- 360 a year, for the two-axis joints of a motion platform's legs.
- Job: hold two pivot axes that cross at right angles in one point, the datum.
- Two forks, each 26 mm wide inside, straddle the block, one on each axis.
- One 8 mm pin runs right through on the first axis. On the second, two 8 mm half pins enter from either side and end 3 mm from the centre, on flats of the first.
- A stock bronze washer, 8 × 14 × 1 mm, lies between the block and each fork face and is glued to the block. About 0.2 mm of end play must remain in each fork.
- Load: 1,350 N from one fork to the other, in both directions, with the joint swinging.
- Indoors, no maintenance.

Everything here hangs on the end play. The block is 25 mm square, and each of its four side faces has a recess 14.1 mm wide and 0.6 mm deep. With two 1 mm washers it measures 25 − 1.2 + 2 = 25.8 mm, which leaves 0.2 mm in the 26 mm fork. The washers stand 0.4 mm proud, so they touch the fork and the block does not.

The block is sawn 16 mm thick from heat-treated 42CrMo4 square bar. That thickness leaves almost 1 mm beside the recesses and 4 mm of steel over the bores.

Each 8 mm bore is reamed right through in one set-up, so that the two half pins share one line. They sit 8.9 mm deep, from the recess floor to the flats. A 0.3 mm chamfer leads the pins in.

The model, in CadQuery:

```python
"""Cross."""

import cadquery as cq

FORK = 26
CROSS_W, CROSS_T, END_PLAY = 25, 16, 0.2  # with its washers it has this play in each fork
PIN_D = 8
THRUST_T = 1
THRUST_SEAT = 14.1
WASHER_SINK = THRUST_T - (FORK - END_PLAY - CROSS_W) / 2

cross = cq.Workplane("XY").box(CROSS_W, CROSS_W, CROSS_T)
for side in (">X", ">Y"):
    cross = cross.faces(side).workplane(origin=(0, 0, 0)).hole(PIN_D)
for side in (">X", ">Y", "<X", "<Y"):
    cross = (
        cross.faces(side)
        .workplane(origin=(0, 0, 0))
        .circle(THRUST_SEAT / 2)
        .cutBlind(-WASHER_SINK)
    )
cross = (
    cross.edges("%CIRCLE")
    .filter(lambda e: abs(e.radius() - PIN_D / 2) < 0.01)
    .chamfer(0.3)
)

result = cross
```
